An elbow brace's hinge needs a plate on the side next to the arm. It carries the inner end of the pivot and ties it to the upper-arm bar. The datum is the pivot axis, with x toward the upper arm.

- A brass journal, 13.92 mm in diameter, turns in the plate. Its flange is 18 mm across.
- The upper bar lies flat on the plate. It is 34 mm wide, begins 33.5 mm from the axis, and turns 15° toward +y at x = 54.
- Two 3 mm dowels at (51, 11.5) and (49, −12.5) locate the plate.
- Three 4 mm rivets at (42.5, ±11) and (56, −10.5) clamp it.
- An adhesive ring, 46 mm outside, sticks to the arm side around the axis.
- The surrounding frame leaves a pocket 34.5 mm wide that ends 6.4 mm past the bend, and a 74 mm circle around the axis.
- The pivot pushes sideways with up to 700 N.
- Sweat and drips reach it.
- 1,000 a year.

The plate is both a bearing and a lever. If 700 N acts across it at the pivot, the first pair of rivets sees 29.8 N m. At 2 mm thick, the section left beside those holes carries 29,800/267 = 112 MPa. Aluminium 6061-T6 yields at about 240 MPa, and a 1 mm plate would come close to that.

The outline is a 54 mm disc, which gives the 46 mm adhesive ring a full seat. It runs into a 34 mm tongue that follows the bar round its 15° bend and stops 6 mm past it, inside the pocket.

Laser cutting gives the outline and the 4.1 mm rivet holes. The 14 mm bearing and the 3.05 mm dowel holes are reamed, because they set the pivot's position. The journal bears on the 2 mm edge with 700/(13.92 × 2) = 25 MPa, so the plate is anodised against wear.

The model, in CadQuery:

```python
"""Back plate."""

from math import cos, radians, sin, tan
import cadquery as cq

BAR_W = 34
NECK_X, KINK = 54, 15  # where the upper bar bends toward +y, and by how many degrees
RIVET_HOLE = 4.1
PLATE_T = 2
DIAL_D = 54
TONGUE_END = 6  # past the bend
NECK_RIVETS = [(42.5, 11), (42.5, -11), (56, -10.5)]
DOWELS = [(51, 11.5), (49, -12.5)]
DOWEL_HOLE = 3.05
BUSH_D = 14


def past_neck(along, across=0.0):
    """A point on the upper bar's line, measured from the bend at (NECK_X, 0)."""
    a = radians(KINK)
    return NECK_X + along * cos(a) - across * sin(a), along * sin(a) + across * cos(a)


def tongue(end=TONGUE_END, width=BAR_W):
    """The strip from the pivot along the upper bar, round its bend."""
    mitre = width / 2 * tan(radians(KINK / 2))
    return (
        cq.Workplane("XY")
        .polyline([(0, -width / 2), (NECK_X + mitre, -width / 2), past_neck(end, -width / 2),
                   past_neck(end, width / 2), (NECK_X - mitre, width / 2), (0, width / 2)])
        .close()
        .extrude(PLATE_T)
    )


plate = tongue().union(cq.Workplane("XY").circle(DIAL_D / 2).extrude(PLATE_T))
plate = (
    plate.edges("|Z")
    .edges(cq.selectors.BoxSelector((1, -DIAL_D / 2, -1), (DIAL_D / 2, DIAL_D / 2, PLATE_T + 1)))
    .fillet(2)
)
plate = plate.edges("|Z").edges(">X").fillet(1)

result = (
    plate.faces(">Z").workplane(origin=(0, 0, 0))
    .pushPoints(NECK_RIVETS).hole(RIVET_HOLE)
    .pushPoints([(0, 0)]).hole(BUSH_D)
    .pushPoints(DOWELS).hole(DOWEL_HOLE)
)
```
